The nose of a toy dart has to be safe when it hits a child at up to 17 m/s, and it gives the light foam body its forward weight. Taking the body's front face as datum, the foam is a tube 10 mm across, 61 mm long, with a 4 mm bore. The dart is pushed from a chamber 9.8 mm wide and then squeezed between two wheels 8 mm apart, and the whole dart may weigh 1 g. A robot carries twelve, which makes 1.2 million a year.

The nose must give way both to a face and to the wheels, so it is moulded in soft TPE. It is 9.6 mm across, which passes the 9.8 mm chamber freely while the foam behind it holds by friction. The wheels squeeze it by 1.6 mm.

It stands 9 mm ahead of the foam and ends in a broad rounding without an edge. Its volume is about 550 mm³, so it weighs around 0.6 g. That keeps the dart under 1 g and its weight well forward.

A stem, 4 mm long and just under 4 mm thick, is glued into the foam's bore, and the nose's flat shoulder covers the foam's end. A narrow hole of about 2 mm runs up from the stem and stops 2.4 mm short of the front. It is formed by a core pin along the axis, so the mould opens in one line.

CAD program (CadQuery, mm):

```python
"""Dart tip. A soft hollow nose with a stem that is glued into the foam."""

import cadquery as cq

TIP_D = 9.6
TIP_LENGTH = 9

r = TIP_D / 2

profile = (
    cq.Sketch()
    .polygon(
        [
            (1.1, -4),
            (1.9, -4),
            (1.97, 0),
            (r, 0),
            (r - 0.1, TIP_LENGTH - 2.2),
            (0.9, TIP_LENGTH),
            (0, TIP_LENGTH),
            (0, TIP_LENGTH - 2.4),
            (0.95, TIP_LENGTH - 2.4),
            (1.1, -4),
        ]
    )
    .vertices(cq.selectors.NearestToPointSelector((r - 0.1, TIP_LENGTH - 2.2, 0)))
    .fillet(3.5)
    .reset()
    .vertices(cq.selectors.NearestToPointSelector((0.9, TIP_LENGTH, 0)))
    .fillet(1)
    .reset()
)

tip = cq.Workplane("XZ").placeSketch(profile).revolve(360, (0, 0, 0), (0, 1, 0))

result = tip
```
